The front of a robot vacuum rests on a single swivelling caster, and this is its wheel. It turns on a fixed steel axle of 2.5 mm, 12 mm above the floor, between two fork cheeks 15.7 apart; the fork's roof is 14.2 above the axle. The robot drives at 0.3 m/s and often spins on the spot, so the wheel scrubs sideways on wood, tile and rugs. It normally carries a few newtons, but up to 30 N, the whole robot with a full tank, when it noses down off an edge. Hair and grit get in, and nobody oils it. We need 100,000 a year.

The wheel runs dry on steel at 0.3 / 0.012 = 25 rad/s, about 240 rpm. Nylon slides on steel without oil and resists grit, so wheel and bearing are one moulding. At 30 N, with only the middle 5 mm of the tapered bore bearing, it sees 30 / (2.5 × 5) = 2.4 MPa, which nylon bears at this speed.

The tread is 14.4 wide and crowned, from radius 12 in the middle to 10.2 at the edges. It touches a hard floor on a narrow patch, so it scrubs little as the caster turns, yet on a rug more of its width carries.

The hub is 14.8 long. That leaves just under 0.5 to each cheek and keeps the wheel from tilting.

Between hub and rim there is only a 2 mm web, which saves material and cooling time. The tool parts in the middle. Hub and rim taper both ways from there, and the bore opens from 2.7 to 2.9 at its ends, so it stays free on the axle.

CAD program (build123d, mm):

```python
"""Nose wheel, drawn with its axle upright along Z and its centre at the origin."""

from build123d import *

NOSE_R = 12

with BuildPart() as wheel:
    with BuildSketch(Plane.XZ):
        with BuildLine():
            ThreePointArc((NOSE_R - 1.8, -7.2), (NOSE_R, 0), (NOSE_R - 1.8, 7.2))
            Polyline((NOSE_R - 1.8, 7.2), (8.6, 7.2), (8.4, 1), (3.3, 1), (3.2, 7.4), (1.45, 7.4), (1.35, 0), (1.45, -7.4), (3.2, -7.4), (3.3, -1), (8.4, -1), (8.6, -7.2), (NOSE_R - 1.8, -7.2))
        make_face()
    revolve(axis=Axis.Z)

result = wheel.part
```
